- The leaning part of a cabinet frame's front corner, one on each side; 120 a year. It leans back 10°.
- Measure along the post from the lower end of its centreline.
- Ends: vertical posts of 25 mm square tube continue below and above. The centrelines meet at 0 and 1,138.
- Front face: panels lie on it, held by M6 screws on its middle line at 48.7, 504.7, 612.7 and 1,082.7.
- Inner face: tracks of 30 x 3 angle, which carry two 55 kg chambers, with their tops at 36.7 and 598.7.
- Rear face: flat bars 25 high and 6 thick at 32, 480 and 928.
- Loads: a chamber being drawn out puts 55 x 9.81 / 2 = 270 N up to 43 mm inboard of its centreline. A sideways push bends its upper end with 50 N x 1.2 m = 60 N m.
- Damp air, dripping deionized water.

Two vertical tubes have to be joined by one that leans 10°, with flat faces for panels, tracks and side bars. Square 304 tube, 25 x 2.5, gives those faces and continues its neighbours' section.

Each end is cut at 5°, half the bend, so the cut faces of both tubes have the same outline and meet all round for the weld. The two cuts are parallel.

The sideways push governs: 60 N m over a section modulus of about 1,500 mm³ is 40 MPa, against a yield of about 205. A chamber on its way out adds little: 270 N x 43 mm = 11.6 N m, or 8 MPa.

Four 9 mm holes in the front wall take M6 rivet nuts, which are set from outside because the tube's inside can't be reached. They lie on the middle line, where sideways bending hardly strains the wall. It also makes the post the same for left and right.

The model, in CadQuery:

```python
"""Slope post."""

from math import radians, tan
import cadquery as cq

TILT = 10
SLOPE_LENGTH = 1138
FRONT_T = 25
SLOPE_SCREWS = (52, 508, 616, SLOPE_LENGTH - 52)
TUBE = 25
TUBE_WALL = 2.5
RIVET_NUT = (9, 12)
FRONT_POST_Y = FRONT_T + TUBE / 2
MITRE_DROP = FRONT_POST_Y * tan(radians(TILT / 2))


def square_tube(length, start=0, end=0):
    """The ends are mitred by these angles about x."""
    section = (
        cq.Sketch()
        .rect(TUBE, TUBE)
        .vertices()
        .fillet(TUBE_WALL)
        .reset()
        .rect(TUBE - 2 * TUBE_WALL, TUBE - 2 * TUBE_WALL, mode="s")
    )
    low = TUBE * tan(radians(start))
    high = TUBE * tan(radians(end))
    mitred = (
        cq.Workplane("YZ")
        .polyline([(-TUBE, -low), (TUBE, low), (TUBE, length + high), (-TUBE, length - high)])
        .close()
        .extrude(TUBE, both=True)
    )
    return (
        cq.Workplane("XY", origin=(0, 0, -TUBE))
        .placeSketch(section)
        .extrude(length + 2 * TUBE)
        .intersect(mitred)
    )


result = (
    square_tube(SLOPE_LENGTH, TILT / 2, TILT / 2)
    .copyWorkplane(cq.Workplane("XZ", origin=(0, -TUBE / 2, 0)))
    .pushPoints([(0, s - MITRE_DROP) for s in SLOPE_SCREWS])
    .hole(RIVET_NUT[0], 2 * TUBE_WALL)
)
```
